Running at up to 3,000 rpm, this shaft joins a servo motor's rotor to the customer's pulley, with 34 Nm peak torque and 955 N of belt pull; 1,000 are made a year. Rearward from the mounting face, the output is 22.22 mm in diameter from -48 mm, for a 3/16 in square key, and runs in a lip seal up to 4.2 mm; a 25 mm bore bearing sits from 9 to 24 mm with a 1.2 mm circlip ahead of it, and a 20 mm bore bearing from 282 to 296 mm. Between them, six hubs with 34 mm bores fill 46 to 244 mm on three 6 x 6 x 56 mm keys, with a 6 mm wide ring of 30.94 mm bore pressed on at each end; behind, a spacer and a resolver rotor of 12.7 mm bore fill 296 to 332 mm under an M12 x 1 nut 7.6 mm high, and the belt pulls at -24 mm.

C45 is strong enough here, and can be hardened where the seal runs. At the step behind the seal the pull bends the shaft with 955 N × 29.5 mm, or 26 MPa, and 34 Nm adds 16 MPa of shear. It is turned with grinding stock, and all seats are ground between centres so that they run true to each other. At 3,000 rpm the seal's lip rubs at 3.5 m/s and would wear a groove into unhardened C45, so before grinding its track is induction-hardened to at least 45 HRC, from -4 to 5 mm. That stays 6 mm clear of the output keyway, whose edges could crack in the quench.

The diameters rise from both ends to the hub seat, so every part slides on without crossing a larger seat. The hub seat is 33.92 mm, which leaves 0.08 mm for adhesive. The ring seats are 31 mm, a press of 0.06 mm. Shoulders at 24 and 282 mm stop the bearings.

The rear journal ends 0.5 mm short of its bearing's face, so the nut's clamping force reaches the bearing ring and not the shaft. The three hub keyways lie in one line with the output keyway. The output keyway is 38 mm long and open at the end, so the key can slide in with the pulley.

The part in FreeCAD (millimetres):

```python
"""Shaft."""

import math
import FreeCAD as App
import Part
from FreeCAD import Vector

FLANGE_T = 13
HOUSING_L = 269
BELL_AT = FLANGE_T + HOUSING_L
FRONT_BEARING, FRONT_BEARING_AT = (25, 52, 15), 9
REAR_BEARING, REAR_BEARING_AT = (20, 47, 14), BELL_AT
SHAFT_CLIP = (23.9, 1.2, 1.3)  # DIN 471 25: groove diameter, ring thickness, groove width
STACK_AT, SHEET_T, SHEETS = 45, 0.5, 400
STACK_L = SHEETS * SHEET_T
SHAFT_D, SHAFT_OUT, SHAFT_CHAMFER = 22.22, 48, 1  # NEMA 143TC shaft diameter, 7/8 in +0/-0.013
KEYWAY_W = 4.76
KEYWAY_DEPTH = 2.65
KEYWAY_L = 38
FRONT_CENTRE, REAR_CENTRE = (7.5, 3.5, 8), (4.25, 2, 4.5)  # 60 degree centres: mouth, pilot, depth; only the rear one is a DIN 332 A size
JOURNAL_AT, JOURNAL_GRIP, SEAT_CHAMFER = 5.5, 0.01, 0.4  # k5 journals
RING_SEAT_D, CORE_D, CORE_PLAY, NECK_D, REAR_NECK_D = 31, 34, 0.08, 30.6, 26
TAIL_D = 12.68
THREAD_D = 12
RELIEF_D = 10.4
RELIEF_L = 2.5
THREAD_L = 10
SHAFT_END = 341
HUBS = 6
HUB_L = 33
KEY = 6
KEY_L = 56
KEY_SUNK = 3.5
KEY_PLAY = 0.04
RING_T = 6
CORE_L = HUBS * HUB_L
CORE_AT = STACK_AT + (STACK_L - CORE_L) / 2


def slope(degrees):
    return math.tan(math.radians(degrees))


KEY_STATIONS = [CORE_AT + HUB_L * (2 * k + 1) for k in range(HUBS // 2)]


def half_section(points):
    """A face through points (radius, z), to be revolved."""
    corners = [Vector(r, 0, z) for r, z in points]
    return Part.Face(Part.makePolygon(corners + corners[:1]))


def turned(points):
    """The half section through points (radius, z), revolved about the shaft's axis."""
    return half_section(points).revolve(Vector(0, 0, 0), Vector(0, 0, 1), 360)


def keyway(x, z, length, width, height):
    """A round-ended slot along the shaft, centred at z, with its floor at x."""
    r, low, high = width / 2, z - (length - width) / 2, z + (length - width) / 2
    a, b, c, d = Vector(x, -r, low), Vector(x, r, low), Vector(x, r, high), Vector(x, -r, high)
    edges = [
        Part.Arc(a, Vector(x, 0, low - r), b).toShape(),
        Part.LineSegment(b, c).toShape(),
        Part.Arc(c, Vector(x, 0, high + r), d).toShape(),
        Part.LineSegment(d, a).toShape(),
    ]
    return Part.Face(Part.Wire(edges)).extrude(Vector(height, 0, 0))


def shaft_steps():
    """(diameter, from, to) from the output end to the tail."""
    back, core_end = FRONT_BEARING_AT + FRONT_BEARING[2], CORE_AT + CORE_L
    ends = [(SHAFT_D, JOURNAL_AT), (FRONT_BEARING[0] + JOURNAL_GRIP, back), (NECK_D, CORE_AT - RING_T - 2), (RING_SEAT_D, CORE_AT),
            (CORE_D - CORE_PLAY, core_end), (RING_SEAT_D, core_end + RING_T + 2), (REAR_NECK_D, REAR_BEARING_AT),
            (REAR_BEARING[0] + JOURNAL_GRIP, REAR_BEARING_AT + REAR_BEARING[2] - 0.5), (TAIL_D, SHAFT_END - THREAD_L - RELIEF_L), (THREAD_D, SHAFT_END)]
    return [(d, start, end) for (d, end), start in zip(ends, [-SHAFT_OUT] + [e for _, e in ends])]


def shaft_profile():
    """(radius, z) along the shaft, with a lead-in chamfer at the start of every seat."""
    steps, points = shaft_steps(), []
    for before, (d, start, end), after in zip([(0,)] + steps, steps, steps[1:] + [(0,)]):
        lead, trail = (min(SHAFT_CHAMFER if not other[0] else SEAT_CHAMFER, max(d - other[0], 0) / 2) for other in (before, after))
        points += [(d / 2 - lead, start), (d / 2, start + lead), (d / 2, end - trail), (d / 2 - trail, end)]
    return [p for p, q in zip(points, [(0, 0)] + points) if math.dist(p, q) > 1e-6]


def centre_hole(mouth, pilot, depth, face, way):
    cone, point = (mouth - pilot) / 2 / slope(30), pilot / 2 / slope(59)
    return [(r, face + way * z) for r, z in ((0, 0), (mouth / 2, 0), (pilot / 2, cone), (pilot / 2, depth - point), (0, depth))]


clip_at, relief_at = FRONT_BEARING_AT - SHAFT_CLIP[2], SHAFT_END - THREAD_L - RELIEF_L
# The seal's track, z = -4 to 5, is induction-hardened to at least 45 HRC before grinding
shaft = turned([(0, -SHAFT_OUT), *shaft_profile(), (0, SHAFT_END)])
shaft = shaft.cut(turned(centre_hole(*FRONT_CENTRE, -SHAFT_OUT, 1)))
shaft = shaft.cut(turned(centre_hole(*REAR_CENTRE, SHAFT_END, -1)))
for d, z, width in ((SHAFT_CLIP[0], clip_at, SHAFT_CLIP[2]), (RELIEF_D, relief_at, RELIEF_L)):
    shaft = shaft.cut(turned([(d / 2, z), (CORE_D, z), (CORE_D, z + width), (d / 2, z + width)]))
# Output keyway, open at the end
shaft = shaft.cut(keyway(SHAFT_D / 2 - KEYWAY_DEPTH, -SHAFT_OUT, 2 * KEYWAY_L, KEYWAY_W, KEYWAY_W))
# Keyways of the rotor hubs
for z in KEY_STATIONS:
    shaft = shaft.cut(keyway(CORE_D / 2 - KEY_SUNK, z, KEY_L + KEY_PLAY, KEY + KEY_PLAY, KEY))

result = shaft.removeSplitter()
Part.show(result)
```
